A medical cabinet on castors stands on a four-lobed steel plate. This cover hides the plate and closes the gap up to the cabinet. Datum: floor and machine centre, x toward the rear.

- The plate lies at z 128 to 148. One quarter of its edge has corners at (203.0, 91.5) hollow R138, (339.4, 215.3) R36, (285.2, 269.5) R36 and (181.5, 157.0) hollow R138; the rest is mirrored.
- Supports 14.9 mm high stand on the plate at (-205, ±140) and (-70, ±118). They hold the cover: each is bonded to its inside, with 0.1 mm for the adhesive, and screwed from under the plate.
- After the cover is on, four frame feet, 40 mm square, come down through it at x -150 and 130, y ±120.
- The cabinet, 310 mm wide, ends at z 169 in front. Its lower edge climbs from x 42 to z 219 at the rear wall, x 191.
- Expect kicks, disinfectant and mains equipment above; it must not feed a fire.
- 300 a year.

A wide, shallow shell at 300 a year suits vacuum forming, and flame-retardant ABS answers the mains equipment above. The wall is 3 mm.

The level top lies at z 166, so its inside rests on the supports and 3 mm stay free under the cabinet. Toward the rear it swells by about 50 mm to follow the cabinet's climbing edge; a flat top would leave a gap of some 50 mm there.

The skirt ends at z 124, 4 mm below the plate, and hides its edge. It leans in by 2° to leave the tool, and rounds into the top with a 26 mm radius, which keeps the sheet from thinning at a sharp corner. The plate's upper edge still has more than 2 mm of room inside.

Four windows of 44 mm are routed out, which leaves 2 mm round each foot as the frame is lowered.

The part in build123d (millimetres):

```python
"""Base cover."""

import functools
import math
from build123d import *

CUT = Mode.SUBTRACT


def tan(a):
    return math.tan(math.radians(a))


def corners(rows, inset=0.0):
    """A counter-clockwise polygon of (x, y, radius), moved in by inset: for each corner its start, middle, end and signed radius."""
    out = []
    for a, b, c in zip([rows[-1], *rows], rows, [*rows[1:], rows[0]]):
        u, v = Vector(b[0] - a[0], b[1] - a[1]).normalized(), Vector(c[0] - b[0], c[1] - b[1]).normalized()
        turn = math.atan2(u.cross(v).Z, u.dot(v))
        side, inward = math.copysign(1, turn), Vector(-u.Y - v.Y, u.X + v.X).normalized()
        tip = Vector(b[0], b[1]) + inward * (inset / math.cos(turn / 2))
        radius = max(b[2] - side * inset, 0) if len(b) > 2 and b[2] else 0
        leg = radius * math.tan(abs(turn) / 2)
        out.append((tip - u * leg, tip + inward * (side * radius * (1 / math.cos(turn / 2) - 1)), tip + v * leg, side * radius))
    return out


def outline(rows, inset=0.0):
    """The face inside a polygon with rounded corners."""
    bends, edges = corners(rows, inset), []
    for (start, middle, end, radius), after in zip(bends, [*bends[1:], bends[0]]):
        if radius:
            edges.append(Edge.make_three_point_arc(start, middle, end))
        if (after[0] - end).length > 1e-4:
            edges.append(Edge.make_line(end, after[0]))
    return Face(Wire(edges))


def oblong(x0, y0, x1, y1, radius=0):
    return [(x0, y0, radius), (x1, y0, radius), (x1, y1, radius), (x0, y1, radius)]


def around(at, size, radius=0):
    return oblong(at[0] - size[0] / 2, at[1] - size[1] / 2, at[0] + size[0] / 2, at[1] + size[1] / 2, radius)


def prism(rows, low, high, plane=Plane.XY, inset=0.0):
    """An outline, drawn from low to high along the plane's normal."""
    return Solid.extrude(plane.offset(low) * outline(rows, inset), plane.z_dir * (high - low))


COVER_WALL = 3
BASE_Z, BASE_TOP, BASE_RISE, BASE_ROUND, BASE_DRAFT = 124, 166, 64, 26, 2
BASE_QUARTER = [(211, 88, 130), (351, 215, 44), (285, 281, 44), (178, 165, 130)]
BASE_HALF = BASE_QUARTER + [(-x, y, r) for x, y, r in BASE_QUARTER[::-1]]
BASE_OUTLINE = BASE_HALF + [(-x, -y, r) for x, y, r in BASE_HALF]
POST_X = (-150, 130)
POST_Y = 120
PAD = 40
POSTS = [(x, side * POST_Y) for x in POST_X for side in (-1, 1)]


def base_height(x, y):
    """The base cover's top: level, with a rise to the cabinet's rear wall."""
    step = lambda v, middle, width: 0.5 + 0.5 * math.tanh((v - middle) / width)
    return BASE_TOP + BASE_RISE * step(x, 112, 52) * step(-x, -212, 34) * step(-abs(y), -182, 30)


@functools.cache
def base_body(wall=0.0):
    """The base cover's skin, or with wall the room under it; it runs on below its edge."""
    def point(x, y):
        normal = Vector(base_height(x - 1, y) - base_height(x + 1, y), base_height(x, y - 1) - base_height(x, y + 1), 2).normalized()
        return Vector(x, y, base_height(x, y)) - normal * wall

    top = Face.make_surface_from_array_of_points([[point(x, y) for y in range(-288, 289, 16)] for x in range(-360, 361, 16)], tol=0.03, min_deg=3, max_deg=3)
    below = 20 + wall
    plan = Solid.extrude_taper(Plane.XY.offset(BASE_Z - below) * outline(BASE_OUTLINE, wall - below * tan(BASE_DRAFT)), (0, 0, 140), BASE_DRAFT)
    body = (plan & Solid.extrude(top, (0, 0, -200))).solid()
    return body.fillet(BASE_ROUND - wall, body.faces().sort_by(SortBy.AREA)[-2:].sort_by(Axis.Z)[-1].edges())


POST_WINDOWS = [around(p, (PAD + 4, PAD + 4), 3) for p in POSTS]

with BuildPart() as cover:
    add(base_body())
    add(base_body(COVER_WALL), mode=CUT)
    split(bisect_by=Plane.XY.offset(BASE_Z))
    add([prism(window, BASE_Z, 300) for window in POST_WINDOWS], mode=CUT)

result = cover.part
```
